Elbow and wrist of a small robot arm each turn in ball bearings of 25 x 37 x 7. Something has to keep the upper bearing's outer ring from rising out of its seat.

Measure from that bearing's upper face, which is level with the floor of a Ø56 pocket around it. The floor has three M3 threads on Ø46. The inner ring turns and is Ø28.8 outside; the outer ring begins at Ø29.3. A pulley turns above: its hub, Ø28.5, stands on the inner ring, and its flange passes 7.1 mm above the pocket floor, over the screws.

The arm's weight presses the bearing down. If the hand is driven down onto something, up to 900 N push it upward. The place is dry and closed. Two per arm make 160 a year.

A flat ring does it: laser-cut from 2 mm stainless 304 and tumbled, with no machining and no coating.

The bore is Ø33. It covers the outermost 2 mm of the outer ring all round, and clears the turning inner ring and the pulley's hub by about 2 mm. The outside is Ø55, so the ring drops into the Ø56 pocket.

Three Ø3.4 holes on Ø46 take M3 screws, each of which holds 300 N of the 900.

Height is the tight dimension. With 2 mm of ring and a 3 mm screw head the stack is 5 mm high, which leaves 2.1 mm under the pulley's flange. Both joints use the same bearing and pocket, so one ring fits both.

CAD program (build123d, mm):

```python
"""Bearing retainer."""

from functools import cache, wraps
from math import cos, radians, sin
from build123d import *

RETAINER_BOLTS = 46
CLEAR = {2.5: 2.9, 3: 3.4, 4: 4.5, 5: 5.5, 6: 6.6, 8: 9}
UP = (0, 0, 1)
CUT = Mode.SUBTRACT


def ring(d, count, start=0, at=(0, 0)):
    return [(at[0] + d / 2 * cos(a), at[1] + d / 2 * sin(a)) for a in (radians(start + 360 * k / count) for k in range(count))]


def on_z(z, points):
    return [(x, y, z) for x, y in points]


def rods(points, way, d, length, mode=Mode.ADD):
    with Locations(*[Plane(p, z_dir=way) for p in points]):
        Cylinder(d / 2, length, align=(Align.CENTER, Align.CENTER, Align.MIN), mode=mode)


def holes(points, way, d, depth):
    rods(points, way, d, depth, CUT)


def disc(d, z, mode=Mode.ADD, at=(0, 0)):
    rods([(*at, z[0])], UP, d, z[1] - z[0], mode)


def piece(make):
    """Builds a piece once, and labels it with its name."""
    @cache
    @wraps(make)
    def labelled():
        part = make()
        part.label = make.__name__[5:].replace("_", " ").capitalize()
        return part
    return labelled


@piece
def make_bearing_retainer():
    with BuildPart() as retainer:
        disc(55, (0, 2))
        disc(33, (0, 2), CUT)
        holes(on_z(0, ring(RETAINER_BOLTS, 3)), UP, CLEAR[3], 2)
    return retainer.part


result = make_bearing_retainer()
```
